- Hand-held rear body of a 400 V outdoor plug. Datum: the joint plane and axis; sizes run rearward.
- Front part: 70 x 2.5 mm male thread from 3.9 to 11.2 mm; 2 mm O-ring on a 67.4 mm groove, centred at 1.95 mm. Its stop rib ends at 11.2 mm, with its face on the key's centre plane, 27.8 to 31.2 mm out.
- Lock slide, key side: 2.6 x 11.4 x 11.5 mm, back face 36.7 mm out, 2.3 mm stroke, moved by a 3 mm screwdriver; 0.8 mm barbs on both edges; 2.5 mm spring behind.
- Contacts reach 25.9 mm out and 30.3 mm back.
- Seal flange 29.6 mm across, front face at 92.7 mm; clamp ring behind it with four keys, 3.8 x 0.8 mm.
- Nut: 37 x 2 mm thread; must stop with its shelf at 123.2 mm. Three sprung noses inside it, 120 degrees apart, must keep it set.
- Socket lid catches a lug opposite the key: face at 49.5 mm, tip 39.6 mm out.
- 333 N cable pull, up to 660 N of thrust from the nut (estimated), 5 N m twist, drops.
- 200,000 a year.

The housing joins the cable's grip to the socket's lid, so the tail thread and the hook belong to one piece. I mould it in flame-retardant PA6, which insulates and takes knocks.

The grip's wall is 2.2 mm. The smallest ring under the nut's thrust lies in the tail, between thread and keyways: about 200 mm², or 3.3 MPa at 660 N. The hook is cored from one flank to keep its wall even.

The 70.6 mm seat leaves the O-ring 1.6 mm, a 20% squeeze. A lug on the collar's floor laps the stop rib by 2 mm, less than one pitch, so it stops the last turn only.

A raised block holds the slide's track. Its driver window is 3.4 x 3.7 mm, too small for a finger.

The seal's ledge stands on a sleeve inside the grip, with four keyways behind it that end 2 mm short of the ledge. Five ribs, 24 degrees apart, span 96 degrees of the neck. The nut's noses stand 120 degrees apart, so once it reaches the ribs, one nose always meets a rib within 24 degrees.

The model, in CadQuery:

```python
"""Housing. The origin lies on the axis in the joint plane; Z points forward, so sizes to the rear are negative."""

import cadquery as cq
from math import radians, tan

DRAFT = 0.6
SLOPE = tan(radians(DRAFT))
PLAY = 0.2
SEAM_Z = 136  # from the nut's end to the seam of the collar
SHROUD_R = 57.3 / 2
COLLAR_R = 38
JOINT_R = 35
SPIGOT_L = 11.2
GROOVE_W = 2.5
GROOVE_LAND = 0.7
SEAT_R = 35.3
SEAT_L = GROOVE_W + 2 * GROOVE_LAND
STOP_R, STOP_T, STOP_L, STOP_LAP = 27.8, 3.1, 8, 2  # the stops lap by less than a pitch
NUT_H = 25
HEX_POCKET = 6.3
POCKET_Z = NUT_H - HEX_POCKET
GLAND_R = 18.5
NUT_TRAVEL = 7.5
THROAT_R = 10.2
THROAT_Z = 1.3
SHELF_Z = 5.3
CONE_SLOPE = 0.8
PAWL_ROOT_R = 18.95
RATCHET_R = 19.05
RATCHET_TEETH = 5
RATCHET_STEP = 24
RATCHET_FLANK = 40
FINGER_L = 32
JAW_TIP_R = 13
RING_R, RING_H, CAGE_KEYS, CAGE_KEY_W, CAGE_KEY_H = 14.8, 4, 4, 4, 1
SEAL_FLANGE_T = 2.5
SEAL_STOP = 2  # the cage's keys bottom this far from the ledge, so that the flange can't be crushed
CAGE_H = FINGER_L + RING_H
CAGE_Z = THROAT_Z + (JAW_TIP_R - THROAT_R) / CONE_SLOPE
WALL, COLLAR_L, COLLAR_DISH, GRIP_R, GRIP_END_R = 2.2, 11.8, 4, 28.9, 27.8
BEAD_Z, BEAD_R, STEP_R, STEP_Z, NECK_Z = -94.5, 3.3, 24.5, -101.5, -103
BEAD_OUT_R = GRIP_END_R + BEAD_R
TAIL_Z, TAIL_THREAD_Z = SHELF_Z + NUT_TRAVEL - SEAM_Z, POCKET_Z + NUT_TRAVEL + PLAY - SEAM_Z
LEDGE_Z = CAGE_Z + CAGE_H + SEAL_FLANGE_T - SEAM_Z
PASSAGE_R = 12
SEAM_GAP = 0.2  # the rim stays clear of the flange, so that the stops always meet and the slide locks
BLOCK_W, BLOCK_L, BLOCK_TOP_R, BLOCK_R, BLOCK_X = 20, 16, 41.2, 42, 34
HOOK_R, HOOK_W, HOOK_Z, HOOK_TIP, HOOK_L, HOOK_SWEEP = 39.6, 7, -49.5, 3.2, 14, 14  # IEC 60309-2 lug for the socket's lid
HOOK_POCKET = 4
LABEL_R, LABEL_Z, LABEL_D = 29.3, -27.5, 11
SLIDE_X, SLIDE_T, SLIDE_W, SLIDE_L, SLIDE_STROKE = 36.7, 2.6, 11.4, 11.5, 2.3
BOLT_W = 6
SLOT_W, SLOT_L, SLOT_Z = 3.2, 1.2, -4  # for a 3 mm screwdriver
BARB_Z = -9.3
BARB_H = 0.8
SPRING_D = 2.5
SPRING_SEAT = 1
TRACK_X, TRACK_L = SLIDE_X + SLIDE_T / 2, SLIDE_L + SLIDE_STROKE
SPRING_Z = -TRACK_L - SPRING_SEAT


def outline(points):
    """A sketch through (u, v) corners; a third number rounds that corner."""
    corners = [p[:2] for p in points]
    sketch = cq.Sketch().polygon([*corners, corners[0]])
    for u, v, radius in (p for p in points if len(p) == 3):
        sketch = sketch.reset().vertices(cq.selectors.NearestToPointSelector((u, v, 0))).fillet(radius)
    return sketch.reset()


def turned(points):
    """An (r, z) outline turned about the Z axis."""
    return cq.Workplane("XZ").placeSketch(outline(points)).revolve(360, (0, 0), (0, 1))


def ratchet_rib(root_r, *crest):
    """A ratchet tooth: a V-rib whose crest runs through (r, z) points."""
    flanks = [(r, z, abs(r - root_r) / tan(radians(RATCHET_FLANK))) for r, z in crest]
    sections = [
        cq.Wire.makePolygon([cq.Vector(r, 0, z), cq.Vector(root_r, y, z), cq.Vector(root_r, -y, z)], close=True)
        for r, z, y in flanks
    ]
    return cq.Workplane(obj=cq.Solid.makeLoft(sections))


def lock_block(profile):
    """The raised block on the key side: a turned profile between sloping flanks."""
    half = [(BLOCK_X + 0.2, BLOCK_W / 2 + 1), (COLLAR_R - 1, BLOCK_W / 2), (BLOCK_R + 1, BLOCK_W / 2 - 2)]
    plan = outline([(BLOCK_X, 0), *half, *[(x, -y) for x, y in reversed(half)]])
    return turned(profile).intersect(cq.Workplane("XY").placeSketch(plan).extrude(-BLOCK_L - 1))


def housing_bore():
    """The room in the housing: O-ring seat, thread, wiring space, ledge for the seal and keyed seat for the cage."""
    floor_z, seat_r, depth = -SPIGOT_L - 0.3, RING_R + PLAY, LEDGE_Z - TAIL_Z
    bore = turned([
        (0, TAIL_Z), (seat_r + depth * SLOPE, TAIL_Z), (seat_r, LEDGE_Z), (PASSAGE_R, LEDGE_Z), (PASSAGE_R + 0.2, LEDGE_Z + WALL, 1),
        (seat_r + WALL, LEDGE_Z + WALL, 2), (seat_r + WALL + 0.3, NECK_Z + WALL, 0.8), (STEP_R - WALL, STEP_Z + WALL - 0.4, 0.8),
        (STEP_R - WALL + 0.5, BEAD_Z - 2, 1.5), (GRIP_END_R - WALL, BEAD_Z - 1.2, 1.5), (GRIP_R - WALL, floor_z - COLLAR_DISH + 1, 2.5),
        (JOINT_R - 0.8, floor_z), (JOINT_R, floor_z + 0.8), (JOINT_R, -SEAT_L - 0.2), (SEAT_R, -SEAT_L),
        (SEAT_R, -GROOVE_LAND - SEAM_GAP), (SEAT_R + 0.4, -SEAM_GAP), (0, -SEAM_GAP)])

    key_l = depth - SEAL_STOP
    spread = 2 * key_l * SLOPE
    keys = (
        cq.Workplane("XY", origin=(0, 0, TAIL_Z))
        .polarArray(seat_r, 0, 360, CAGE_KEYS)
        .rect(2 * CAGE_KEY_H - 2 * PLAY + spread, CAGE_KEY_W + PLAY + spread)
        .extrude(key_l, taper=DRAFT)
    )

    # The stop lug stands on the collar's floor
    top, bottom = STOP_LAP - SPIGOT_L, -SPIGOT_L - COLLAR_DISH
    flare = (top - bottom) * SLOPE
    face_y = (SPIGOT_L - STOP_LAP) * SLOPE
    ring = (
        cq.Workplane("YZ")
        .polyline([(STOP_R, top), (STOP_R + STOP_T, top), (STOP_R + STOP_T + flare, bottom), (STOP_R - flare, bottom)])
        .close()
        .revolve(360, (0, 0), (0, 1))
    )
    lug = (
        cq.Workplane("YZ")
        .polyline([(face_y - STOP_L, top), (face_y, top), (face_y + flare, bottom), (face_y - STOP_L - flare, bottom)])
        .close()
        .extrude(JOINT_R)
        .intersect(ring)
    )
    return bore.union(keys).cut(lug)


def slide_track():
    """The slot in which the slide runs, open toward the seam, with the spring's seat in its floor."""
    track = (
        cq.Workplane("YX", origin=(TRACK_X, 0, 0))
        .rect(SLIDE_W + 3 * PLAY, SLIDE_T + 3 * PLAY)
        .extrude(TRACK_L, taper=DRAFT)
    )
    # Relief for the gate mark on the slide's fork, so that it costs no stroke
    relief = (SLIDE_T + 3 * PLAY) / 2 - TRACK_L * SLOPE
    seat = (
        cq.Workplane("XY", origin=(TRACK_X, 0, SPRING_Z))
        .circle((SPRING_D + PLAY) / 2)
        .extrude(SPRING_SEAT)
        .moveTo(-relief, 0)
        .rect(relief, BOLT_W / 2 + 2 * PLAY, centered=False)
        .extrude(SPRING_SEAT)
    )
    return track.union(seat)


def lock_windows(reach=BLOCK_R - SLIDE_X + 1):
    """Windows into the track, too small for a finger: one for a screwdriver and one for each of the slide's barbs."""
    slot = (
        cq.Workplane("YZ", origin=(TRACK_X, 0, SLOT_Z - SLIDE_STROKE / 2))
        .rect(SLOT_W + PLAY, SLOT_L + SLIDE_STROKE + PLAY)
        .extrude(reach)
    )
    barbs = (
        cq.Workplane("YZ", origin=(SLIDE_X - 0.3, 0, (BARB_Z + 0.3 - TRACK_L) / 2))
        .rarray(SLIDE_W + BARB_H, 1, 2, 1)
        .rect(BARB_H + 3 * PLAY, TRACK_L + BARB_Z + 0.3)
        .extrude(reach)
    )
    return slot.union(barbs)


def hook_pocket():
    """The pocket in the hook's far flank, which keeps the wall even."""
    x, z = -GRIP_R - 0.5, HOOK_Z + WALL
    return (
        cq.Workplane("XZ", origin=(0, HOOK_W / 2, 0))
        .placeSketch(outline([(x, z, 0.6), (x, z + HOOK_POCKET, 0.6), (x - HOOK_POCKET, z, 0.6)]))
        .extrude(HOOK_W - WALL, taper=1)
    )


tooth = ratchet_rib(GLAND_R - PLAY, (PAWL_ROOT_R, TAIL_THREAD_Z), (RATCHET_R, NECK_Z + 0.5))

sweep_edge = cq.selectors.NearestToPointSelector((-(HOOK_R + GRIP_END_R) / 2, -HOOK_W / 2, HOOK_Z + HOOK_L / 2))
hook = (
    cq.Workplane("XZ")
    .moveTo(-HOOK_R, HOOK_Z + HOOK_TIP)
    .lineTo(-HOOK_R, HOOK_Z)
    .lineTo(1 - GRIP_END_R, HOOK_Z)
    .lineTo(1 - GRIP_END_R, HOOK_Z + HOOK_L)
    .lineTo(-GRIP_END_R, HOOK_Z + HOOK_L)
    .radiusArc((-HOOK_R, HOOK_Z + HOOK_TIP), HOOK_SWEEP)
    .close()
    .extrude(HOOK_W / 2, taper=1)
    .faces("<Y")
    .edges(sweep_edge)
    .fillet(0.7)
    .mirror("XZ", union=True)
)

# Threaded tail, neck, step, bead, grip and collar
housing = turned([
    (0, TAIL_Z), (GLAND_R - 0.8, TAIL_Z), (GLAND_R, TAIL_Z + 0.8), (GLAND_R, NECK_Z, 0.5), (STEP_R, STEP_Z, 0.3),
    (STEP_R + 0.5, BEAD_Z - BEAD_R - 0.8), (BEAD_OUT_R, BEAD_Z - BEAD_R + 0.6, 3),
    (BEAD_OUT_R, BEAD_Z + BEAD_R - 0.8, 3), (GRIP_END_R, BEAD_Z + BEAD_R, 0.6), (GRIP_R, -COLLAR_L - COLLAR_DISH, 1),
    (COLLAR_R - 0.2, -COLLAR_L, 2.5), (COLLAR_R, -SEAM_GAP, 0.3), (0, -SEAM_GAP)])
for i in range(RATCHET_TEETH):
    angle = 90 + RATCHET_STEP * (i - (RATCHET_TEETH - 1) / 2)
    housing = housing.union(tooth.rotate((0, 0, 0), (0, 0, 1), angle))
housing = housing.union(lock_block([
    (SHROUD_R, -BLOCK_L - 0.3), (BLOCK_R, -BLOCK_L, 2), (BLOCK_R, -7, 8),
    (BLOCK_TOP_R, -SEAM_GAP, 0.3), (SHROUD_R, -SEAM_GAP)]))
housing = housing.union(hook)

pad = (
    cq.Workplane("YZ", origin=(0, 0, LABEL_Z))
    .circle(LABEL_D / 2)
    .extrude(LABEL_R + 1, taper=1)
    .intersect(cq.Workplane("YX").circle(LABEL_R).extrude(-HOOK_Z))
)
housing = housing.union(pad).union(pad.mirror("YZ"))

for room in (housing_bore(), slide_track(), lock_windows(), hook_pocket()):
    housing = housing.cut(room)

result = housing
```
